- Job: ties a walking toy's two axles together and passes the drive up to its tail.
- Datum: this gear's axis, a fixed 2 mm steel shaft; positions along it count from the toy's middle plane, left positive.
- Mates: three 10-tooth pinions, module 0.75, 20 degrees, shift 0.35, each 15.26 mm away. All three must turn at one speed, in one direction. The teeth of each cover 6.1 to 8.3 mm.
- End stops: right shell at -10 mm, a boss of the left shell at 8.5 mm.
- Keep clear of a separate gear, 13.6 mm across, 19.8 mm away, and of the floor, 14.4 mm below.
- Load: 0.5 N on a tooth at motor stall; 55 rpm at most.
- Visible through a window in the toy's side. Dry.
- 100,000 a year.

As an idler the gear has no ratio to set; the 15.26 mm distance picks its size. Thirty unshifted teeth of module 0.75 fill it. Their tips, at 12.0 mm radius, clear the separate gear by 0.9 mm and the floor by 2.4 mm.

Half a newton at 55 rpm is easy work for ABS, so I mould it in that. A 1.6 mm rim below the tooth roots hangs on three S-shaped spokes, each 1.5 mm thick with a narrow rib. This saves plastic and looks like a gear worth a window.

The hub is a sleeve from -9.8 to 8.3 mm. It fills the space between the shells and leaves 0.2 mm at each end, so no clip or spacer is needed. The bore is 2.12 mm only from 3.4 to 6.1 mm, beside the teeth. Elsewhere it flares slightly so that the core pins pull out. The gate sits on a spoke's rib, away from the thrust faces.

The part in CadQuery (millimetres):

```python
"""Centre gear."""

from math import acos, cos, degrees, pi, radians, sin, tan
import cadquery as cq


def polar(radius, angle):
    return (radius * cos(radians(angle)), radius * sin(radians(angle)))


DRAFT = tan(radians(1))
SHAFT_PLAY = 0.12  # on the diameter, where a moulding runs on a round steel shaft
END_PLAY = 0.2
BLEND = 0.3  # how far a rib or boss roots in its wall
COARSE = 0.75
PRESSURE_ANGLE = radians(20)
BACKLASH = 0.16  # in modules
WHEEL_ADDENDUM, DEDENDUM = 1.05, 1.25
CENTRE_GEAR = (COARSE, 30)
LONG_SHAFT_D = 2
PLATE_RIM = 10
BODY_TEETH = (6.1, 8.3)
HUB_D = 4.2
HUB_END = PLATE_RIM - END_PLAY
CENTRE_RIM_R, CENTRE_SPOKE, CENTRE_SPOKE_BOW = 8.7, 2.4, 1.3
CENTRE_LAND = (3.4, BODY_TEETH[0])
RIB, RIB_HIGH = 1.1, 0.7
SPOKES = 3


def turned(*steps):
    """A round solid along z through steps (diameter, z)."""
    points = [(0, steps[0][1]), *((d / 2, z) for d, z in steps), (0, steps[-1][1])]
    return cq.Workplane("XZ").polyline(points).close().revolve(360, (0, 0, 0), (0, 1, 0))


def long_bore(d, z0, land, z1):
    """A running bore between the two heights of land, which opens toward both ends for its core pins."""
    flare = lambda z, start: d + 1.2 * DRAFT * abs(z - start)
    return turned((d + 0.7, z0), (flare(z0, land[0]), z0 + 0.2), (d, land[0]), (d, land[1]), (flare(z1, land[1]), z1 - 0.2), (d + 0.5, z1))


def involute(angle):
    return tan(angle) - angle


def tooth_half(gear, r):
    """Half the angle that a tooth fills at radius r."""
    module, teeth = gear
    base = module * teeth / 2 * cos(PRESSURE_ANGLE)
    return (pi / 2 - BACKLASH / 2) / teeth + involute(PRESSURE_ANGLE) - involute(acos(min(base / r, 1)))


def spur(gear, z0, z1):
    """An involute gear with a tooth on +x."""
    module, teeth = gear
    root, tip = module * (teeth / 2 - DEDENDUM), module * (teeth / 2 + WHEEL_ADDENDUM)
    start = max(module * teeth / 2 * cos(PRESSURE_ANGLE), root + 0.15 * module)
    flank = (2 * start + tip) / 3

    def spot(r, side, k):
        return polar(r, 360 * k / teeth + side * degrees(tooth_half(gear, r)))

    outline = cq.Workplane("XY", origin=(0, 0, z0)).moveTo(*spot(root, -1, 0))
    for k in range(teeth):
        outline = (
            outline.lineTo(*spot(start, -1, k))
            .threePointArc(spot(flank, -1, k), spot(tip, -1, k))
            .threePointArc(spot(tip, 0, k), spot(tip, 1, k))
            .threePointArc(spot(flank, 1, k), spot(start, 1, k))
            .lineTo(*spot(root, 1, k))
            .threePointArc(spot(root, 0, k + 0.5), spot(root, -1, k + 1))
        )
    return outline.close().extrude(z1 - z0)


def curved_spoke(width, z0, z1):
    """An S-shaped spoke along +x, from the hub into the rim."""
    reach = CENTRE_RIM_R + 0.3
    return (
        cq.Workplane("XY", origin=(0, 0, z0))
        .moveTo(0, 0)
        .threePointArc((reach / 4, CENTRE_SPOKE_BOW), (reach / 2, 0))
        .threePointArc((3 * reach / 4, -CENTRE_SPOKE_BOW), (reach, 0))
        .wire()
        .offset2D(width / 2)
        .extrude(z1 - z0)
    )


low, high = BODY_TEETH
gear = spur(CENTRE_GEAR, low, high).cut(turned((2 * CENTRE_RIM_R, low), (2 * CENTRE_RIM_R, high)))

spoke = curved_spoke(CENTRE_SPOKE, low, high - RIB_HIGH).union(curved_spoke(RIB, low + BLEND, high))
for k in range(SPOKES):
    gear = gear.union(spoke.rotate((0, 0, 0), (0, 0, 1), 360 * k / SPOKES))

hub = turned(
    (HUB_D + 0.2, -HUB_END),
    (HUB_D + 0.2 + 2 * (low + HUB_END) * DRAFT, low),
    (HUB_D + 0.35 + 2 * (high - low) * DRAFT, low),
    (HUB_D + 0.35, high),
)
result = gear.union(hub).cut(long_bore(LONG_SHAFT_D + SHAFT_PLAY, -HUB_END, CENTRE_LAND, high))
```
